Stacked 170 to a motor, 59.5 mm high, this sheet carries the field of a servo motor with twelve coils and ten poles at 3,000 rpm. The pack is shrunk into a 75 H6 aluminium bore that reaches 90 °C, and a 3 mm pin standing 1.5 mm into that bore at 270 degrees must hold it against 7.2 N m; inside, a 44.5 mm rotor turns. Each tooth takes 68 turns of 0.56 mm wire, laid by a needle that needs a 1.8 mm lane between coils, and plastic formers locate on each end by three 1.84 mm pegs at radius 34.4, at 90, 210 and 330 degrees. Cogging must stay low, and 3.4 million sheets are used a year.

Ten poles at 3,000 rpm make the field alternate at 250 Hz, so the sheet is 0.35 mm M270-35A. At millions a year it comes from a progressive die.

It is 75.09 mm across, for a 0.09 mm shrink fit. Heat takes about 0.06 mm of that, so a 3.1 mm keyway at 270 degrees, behind a tooth, receives the pin. The bore is 46 mm and leaves the rotor 0.75 mm.

The teeth are 5.4 mm wide and parallel. Each sends its flux two ways, and the back iron behind the slots is at least 3.1 mm, more than half a tooth. The slot opens 2.8 mm to the bore, which lets the needle in with 0.5 mm to spare on each side.

The peg holes lie behind teeth. Three more, one tooth on, stay empty: they cancel the cogging that the first three cause. Three small grooves in the rim take the weld seams that hold the pack.

CAD program (FreeCAD, mm):

```python
"""Stator lamination 80."""

from math import cos, radians
import FreeCAD as App
import Part
from FreeCAD import Vector

SLOTS = 12
SHEET = 0.35
PEGS = 3
PEG_ANGLE = 90
PEG_HOLE_SETS = (PEG_ANGLE, PEG_ANGLE + 360 / SLOTS)  # the second set, one tooth on, stays empty and cancels the first one's cogging
SLOT_FILLET = 0.35
KEY_ANGLE, KEY_PLAY = 270, 0.1  # the pin that keys the stator lies underneath

side = 80

# Housing and rear shield
stator_d, stator_shrink = 75, 0.09  # bore H6; 0.03 and 0.045 tight at 90 C, and a pin keys the stack at any heat
key_pin_d, key_pin_length = 3, 4

# Stator
stator_bore, tooth, tip, slot_opening = 46, 5.4, 0.8, 2.8
shoe_r, yoke_r = 24.8, 33.2
pin_r, peg_d, seam_d = 34.4, 2, 2

# What follows from them
key_pin_r = side / 2 - key_pin_length


def turned(shape, angle):
    return shape.rotated(Vector(0, 0, 0), Vector(0, 0, 1), angle)


def around(shape, count, start=0):
    return [turned(shape, start + k * 360 / count) for k in range(count)]


def upright_edges(shape):
    return [e for e in shape.Edges if abs(e.CenterOfMass.z - SHEET / 2) < 0.01]


def slot_corners():
    """Half a slot that lies along +x: the tooth's tip, its neck, its root, and the slot's back."""
    half = 180 / SLOTS
    turn = App.Rotation(Vector(0, 0, 1), half)
    neck, root = (turn.multVec(Vector(r, -tooth / 2, 0)) for r in (shoe_r, yoke_r))
    return [(stator_bore / 2 + tip, slot_opening / 2), (neck.x, neck.y), (root.x, root.y), (yoke_r / cos(radians(half)), 0)]


def make_slot():
    # the opening runs on into the bore
    corners = [(stator_bore / 2 - tip, slot_opening / 2)] + slot_corners()
    points = [Vector(x, -y, 0) for x, y in corners] + [Vector(x, y, 0) for x, y in corners[-2::-1]]
    slot = Part.Face(Part.makePolygon(points + points[:1])).extrude(Vector(0, 0, SHEET))
    rounded = [e for e in upright_edges(slot) if e.CenterOfMass.x > stator_bore / 2 + tip + 0.1]
    return slot.makeFillet(SLOT_FILLET, rounded)


# The cylinders' seam lines lie where a groove and a slot take them away
disc = turned(Part.makeCylinder((stator_d + stator_shrink) / 2, SHEET), 60)
bore = turned(Part.makeCylinder(stator_bore / 2, SHEET), 180 / SLOTS)
lamination = disc.cut(bore)

cutters = around(make_slot(), SLOTS, 180 / SLOTS)

peg_hole = Part.makeCylinder(peg_d / 2, SHEET, Vector(pin_r, 0, 0))
for start in PEG_HOLE_SETS:
    cutters += around(peg_hole, PEGS, start)

# grooves for the stack's laser seams
groove = Part.makeCylinder(seam_d / 2, SHEET, Vector(stator_d / 2, 0, 0))
cutters += around(groove, PEGS, 60)

# keyway for the housing's pin, behind a tooth
key_width = key_pin_d + KEY_PLAY
keyway = Part.makeBox(key_pin_length, key_width, SHEET, Vector(key_pin_r - KEY_PLAY, -key_width / 2, 0))
keyway = keyway.makeFillet(0.2, upright_edges(keyway))
cutters.append(turned(keyway, KEY_ANGLE))

for cutter in cutters:
    lamination = lamination.cut(cutter)

result = lamination
Part.show(result)
```
